At the top of a pool cleaner's ASA tube two streams of water, 95 L/min in all, have to merge into one outlet that also carries a hose swivel. From the tube's end face, 63.6 mm across, a spigot 58.4 mm in diameter rises 17 mm with 1 degree of draft; a hand-turned nut with a 55 × 4 mm thread engages between 31 and 45 mm and must come to rest on a shoulder at 20 mm; and a thrust washer, 51 mm outside and 44.5 mm inside, lies flat at 60 mm. The joint to the tube is permanent and must hold 0.3 bar of suction and a 100 N pull on the hose, in sun and chlorine, on 30,000 cleaners a year.

ASA cements to the ASA tube, so the lower end is a plain socket, 58.6 mm across, with 0.1 mm a side for the bond. Above it the part is a stepped cup. The streams have the whole cup to merge in before a 38 mm outlet, which leaves the washer its full seat.

The thread is two turns of a shallow ridge, 0.95 mm high with 45 degree flanks. Its roots offer about π × 53 × 2.9 × 2 = 970 mm² in shear, so a 100 N pull is only 0.1 MPa. The shoulder at 20 mm stops the nut, so that tightening it can't pinch the swivel. The top is a flat ring for the washer, 2.5 mm thick.

Injection moulding suits it: the core leaves through the socket, and two splits form the thread.

The part in build123d (millimetres):

```python
"""Junction. Joins the two passages, and carries the union thread and the swivel's thrust face.

Z runs up along the tube; the tube's end face, from which the brief measures, lies at Z = 587.
"""

import math
from build123d import *

WALL = 2.5
DRAFT = 1
CEMENT = 0.1  # bond line
TUBE_END = 587
TUBE_HALF = (37, 31.8)
TOP_SPIGOT_R, TOP_SPIGOT_L = 29.2, 17
NUT_START = 607
THREAD_D, THREAD_PITCH, THREAD_DEPTH, THREAD_FLANK = 55, 4, 0.95, 45  # a moulded cap thread, which the nut strips off its core
THREAD_START = 620
THREAD_TURNS = 2
THREAD_CREST = 1
THRUST_AT, OUTLET_D = 647, 38
WASHER = (51, 44.5, 1)


def tan(degrees):
    return math.tan(math.radians(degrees))


def turned(profile):
    """The solid that a closed list of (radius, height) sweeps about Z; a third number rounds that corner."""
    with BuildPart() as part:
        with BuildSketch(Plane.XZ) as section:
            Polygon(*[corner[:2] for corner in profile], align=None)
            for r, z, radius in (corner for corner in profile if len(corner) == 3):
                fillet(section.vertices().sort_by_distance((r, z))[0], radius)
        revolve(axis=Axis.Z)
    return part.part


THREAD_ROOT = THREAD_D / 2 - THREAD_DEPTH
THREAD_ZONE = (THREAD_START - THREAD_PITCH / 2, THREAD_START + (THREAD_TURNS + 1) * THREAD_PITCH)


def thread_ridge(root, crest, width, z):
    """A right-hand ridge that starts on +Y at the height z, and stands from the radius root to a crest of that width."""
    flank = width / 2 + abs(crest - root) * tan(THREAD_FLANK)
    with BuildPart(mode=Mode.PRIVATE) as ridge:
        with BuildSketch(Plane.XZ):
            Polygon((root, -flank), (crest + width * tan(2 * DRAFT), -width / 2), (crest, width / 2), (root, flank), align=None)
        sweep(path=Edge.make_helix(THREAD_PITCH, THREAD_PITCH, root), is_frenet=True)
    return [Pos(0, 0, z + k * THREAD_PITCH) * Rot(0, 0, 90) * ridge.part for k in range(THREAD_TURNS)]


socket, collar, nose, outlet = TOP_SPIGOT_R + CEMENT, TUBE_HALF[1], WASHER[0] / 2, OUTLET_D / 2
floor, ceiling = TUBE_END + TOP_SPIGOT_L + 0.3, THRUST_AT - WALL
with BuildPart() as junction:
    add(turned([
        (socket + 0.4, TUBE_END), (collar, TUBE_END), (collar - 0.4, NUT_START, 0.6), (THREAD_ROOT, NUT_START, 0.8), (THREAD_ROOT, THREAD_ZONE[1]),
        (nose, THRUST_AT, 0.4), (outlet, THRUST_AT), (outlet + 0.5, ceiling, 1), (nose - 2.3, ceiling, 1.5),
        (THREAD_ROOT - 2.2, floor, 1), (socket - TOP_SPIGOT_L * tan(DRAFT), floor, 0.3), (socket, TUBE_END + 0.5)]))
    for turn in thread_ridge(THREAD_ROOT - 0.3, THREAD_D / 2, THREAD_CREST, THREAD_START + THREAD_PITCH / 2):
        add(turn)

result = junction.part
```
